Job: close the top of a camera quadcopter and carry its battery. Origin at the centre between the motors, y toward the tail, sizes in mm.

- It rests on eight M3 posts at (±16, −82), (±10.3, −41), (±18.7, 30.3) and (±12.5, 91.5).
- Battery and payload press on it with up to 80 N. A strap holds them and needs a way round the plate near the middle.
- Propeller discs of 178 mm diameter turn at the same height about (±114.5, ±94). Keep at least 5 mm away.
- Two camera side plates, 2.5 mm thick with inner faces 19 mm apart, end in tabs 6 mm long and 1.2 mm high from y = −85 to −79. The tabs must be located but not show on top.
- Antennas at the tail must not be screened.
- Light weight matters. Volume is 10,000 a year.

The propellers set the width. The plate is about 45 mm wide at most and narrower at nose and tail, where the blade tips still clear it by more than 6 mm. Between the discs it narrows to a 29.4 mm waist, nearly 39 mm long, which gives the strap its place.

Phenolic laminate is light, cheap and open to radio. It is softer than carbon, so the plate is 3 mm thick. That also leaves depth for blind pockets: 1.4 mm deep for the 1.2 mm tabs, with 1.6 mm left above. The pockets are 5.96 mm long, a light press on the tabs, and 2.8 mm wide to allow for sheet thickness.

Six pairs of windows take out weight between the screw positions. The pockets are routed from below and all the rest from above, including 1 mm deep decorative grooves at the nose.

The model, in CadQuery:

```python
"""Top plate."""

import cadquery as cq

SIDES = (1, -1)
M3_CLEAR = 3.2
TOP_T = 3
CHEEK_T = 2.5
CORNER_R, WINDOW_R = 1.5, 1.1
NOSE_POST, TAIL_POST = (16, -82), (12.5, 91.5)
ROOT_A, ROOT_B = (10.3, 41), (18.7, 30.3)  # the two screws of a rear arm; a front arm is its mirror image
LONG_POSTS = [(s * x, y) for x, y in (NOSE_POST, TAIL_POST) for s in SIDES]
SHORT_POSTS = [(s * x, e * y) for (x, y), e in ((ROOT_A, -1), (ROOT_B, 1)) for s in SIDES]
TOP_OUTLINE = [(5, -82), (8.5, -87), (16.5, -87), (19.5, -84), (22.7, -33), (14.7, -23), (14.7, 16), (22.5, 27.5), (16, 95.5), (10, 95.5), (7.5, 92.5)]
TOP_WINDOWS = [
    [(12, -62.5), (16.7, -60.5), (16.7, -73), (13.5, -73), (12, -68)],
    [(3, -46.5), (5.8, -43.7), (16.6, -52.7), (11.8, -57.8)],
    [(5, -21), (10.8, -19), (10.8, -9), (5, -9)],
    [(5, 22), (10.8, 22), (10.8, 35), (5, 42)],
    [(9.5, 57), (12.2, 63.5), (16.8, 44), (14.2, 43), (11, 50)],
    [(3.3, 82), (10.8, 79.5), (11.2, 71), (7.5, 62), (3.3, 63.5)],
]
GROOVE_DEPTH = 1
TOP_GROOVES = [
    [(0, -71.3), (11.5, -76.6), (12, -74.6), (0, -69)],
    [(2, -67.5), (5.5, -68.8), (5.5, -62.8), (2, -62.8)],
    [(8.5, -61.5), (8.5, -59.5)],
]
GROOVE_R = 0.8
CAM_W = 19
CAM_Y = -89
HEAD_TAB = (4, 10, 1.2)
TAB_PRESS = 0.04
TAB_PLAY = 0.3
TAB_AIR = 0.2


def whole(half):
    """A half outline with its mirror image."""
    return half + [(-x, y) for x, y in reversed(half) if x]


def both(windows):
    return [[(s * x, y) for x, y in window] for window in windows for s in SIDES]


def rounded(corners, radius, height, z=0):
    """A polygonal prism with all its corners rounded."""
    return (
        cq.Workplane("XY", origin=(0, 0, z))
        .polyline(corners)
        .close()
        .extrude(height)
        .edges("|Z")
        .fillet(radius)
    )


def tab_slot(tab):
    """The slot that takes one tab of a camera plate: square ends, with the cutter's reliefs in its sides."""
    x, y = (CHEEK_T + TAB_PLAY) / 2, (tab[1] - tab[0] - TAB_PRESS) / 2
    r = WINDOW_R
    return (
        cq.Workplane("XY")
        .moveTo(-x, y)
        .lineTo(x, y)
        .threePointArc((x + r, y - r), (x, y - 2 * r))
        .lineTo(x, -y + 2 * r)
        .threePointArc((x + r, -y + r), (x, -y))
        .lineTo(-x, -y)
        .threePointArc((-x - r, -y + r), (-x, -y + 2 * r))
        .lineTo(-x, y - 2 * r)
        .threePointArc((-x - r, y - r), (-x, y))
        .close()
        .extrude(tab[2] + TAB_AIR)
    )


plate = rounded(whole(TOP_OUTLINE), CORNER_R, TOP_T)
for window in both(TOP_WINDOWS):
    plate = plate.cut(rounded(window, WINDOW_R, TOP_T))

chevron, flute, bar = TOP_GROOVES
for corners in (whole(chevron), *both([flute]), whole(bar)):
    plate = plate.cut(rounded(corners, GROOVE_R, GROOVE_DEPTH, TOP_T - GROOVE_DEPTH))

for s in SIDES:
    place = (s * (CAM_W + CHEEK_T) / 2, CAM_Y + (HEAD_TAB[0] + HEAD_TAB[1]) / 2, 0)
    plate = plate.cut(tab_slot(HEAD_TAB).translate(place))

result = (
    plate.faces(">Z")
    .workplane(origin=(0, 0, TOP_T))
    .pushPoints(LONG_POSTS + SHORT_POSTS)
    .hole(M3_CLEAR)
)
```
